The discharge lane of our bowl feeder has an outer lip only 3 mm high, and parts up to 9 mm high and 16 mm wide hop along it at 120 Hz, pushed by an air jet. Please add an upper rail that keeps them in.

Take positions from the centre of the lane's arc and from its floor; x points to the exit. The lane's outer face follows radius 223 up to 270°, then runs straight along x for 124 mm. Two carriers are there:

- a brace at 238°, with its face against the rail's inside and an M4 thread 17 mm above the floor;
- an 8 mm round spacer at x = 44, also 17 mm up, with an M4 screw through it.

A plastic block that forms the lane's inner wall is fitted from the front, over the low lip, after all welding. Your rail would be in its way, so it must come off. Wiped daily with water; quantity 60 a year.

Since the inner block goes in from the front, this rail is screwed on and not welded. Two 4.5 mm holes, 17 mm above the floor, take the M4 screws at brace and spacer.

Its inner face follows the lane: an arc of radius 223 from 228° to 270°, then 114 mm straight. It is thus in line with the low lip, and parts feel one wall.

The rail reaches from 5 to 28 mm above the floor. Its lower edge is 2 mm clear of the lip, so the two can't rattle against each other, and a 9 mm part still bears on both. The upper edge stands well above a 16 mm part that has tipped on edge.

I make it from 2 mm 304 stainless, which stands the wet wiping. It is laser cut, then rolled except for the straight end. The four end corners are rounded to 2 mm, because hands come near them in the daily wiping.

The part in FreeCAD (millimetres):

```python
"""Top rail."""

from math import cos, radians, sin

import FreeCAD as App
import Part
from FreeCAD import Vector

CLEAR = {3: 3.4, 4: 4.5, 5: 5.5, 6: 6.6, 8: 9, 10: 11}  # clearance holes by thread
TRACK_T = 2
PAN_R = 296
EXIT_R = 223
TOP_RAIL_FROM, TOP_RAIL_L, TOP_RAIL_Z, TOP_RAIL_H = 228, 114, 5, 23
RAIL_SCREW_AT = 238
RAIL_SCREW_X = 44
RAIL_SCREW_Z = 17
Y = Vector(0, 1, 0)


def polar(radius, angle, z=0):
    return Vector(radius * cos(radians(angle)), radius * sin(radians(angle)), z)


def arc(radius, start, end, z):
    points = [polar(radius, angle, z) for angle in (start, (start + end) / 2, end)]
    return Part.Arc(*points).toShape()


def drill(shape, at, way, d, depth):
    return shape.cut(Part.makeCylinder(d / 2, depth, at, way))


# The curved rail and its straight end, seen from above
outer = EXIT_R + TRACK_T
inner_end = Vector(TOP_RAIL_L, -EXIT_R, TOP_RAIL_Z)
outer_end = Vector(TOP_RAIL_L, -outer, TOP_RAIL_Z)
profile = Part.Wire([
    arc(outer, TOP_RAIL_FROM, 270, TOP_RAIL_Z),
    Part.makeLine(polar(outer, 270, TOP_RAIL_Z), outer_end),
    Part.makeLine(outer_end, inner_end),
    Part.makeLine(inner_end, polar(EXIT_R, 270, TOP_RAIL_Z)),
    arc(EXIT_R, 270, TOP_RAIL_FROM, TOP_RAIL_Z),
    Part.makeLine(polar(EXIT_R, TOP_RAIL_FROM, TOP_RAIL_Z), polar(outer, TOP_RAIL_FROM, TOP_RAIL_Z)),
])
part = Part.Face(profile).extrude(Vector(0, 0, TOP_RAIL_H))

# The edges across the thickness, at both ends of the rail
corners = [e for e in part.Edges if abs(e.Length - TRACK_T) < 0.001]
part = part.makeFillet(TRACK_T, corners)

part = drill(part, Vector(0, 0, RAIL_SCREW_Z), polar(1, RAIL_SCREW_AT), CLEAR[4], PAN_R)
part = drill(part, Vector(RAIL_SCREW_X, 0, RAIL_SCREW_Z), -Y, CLEAR[4], PAN_R)

result = part
Part.show(result)
```
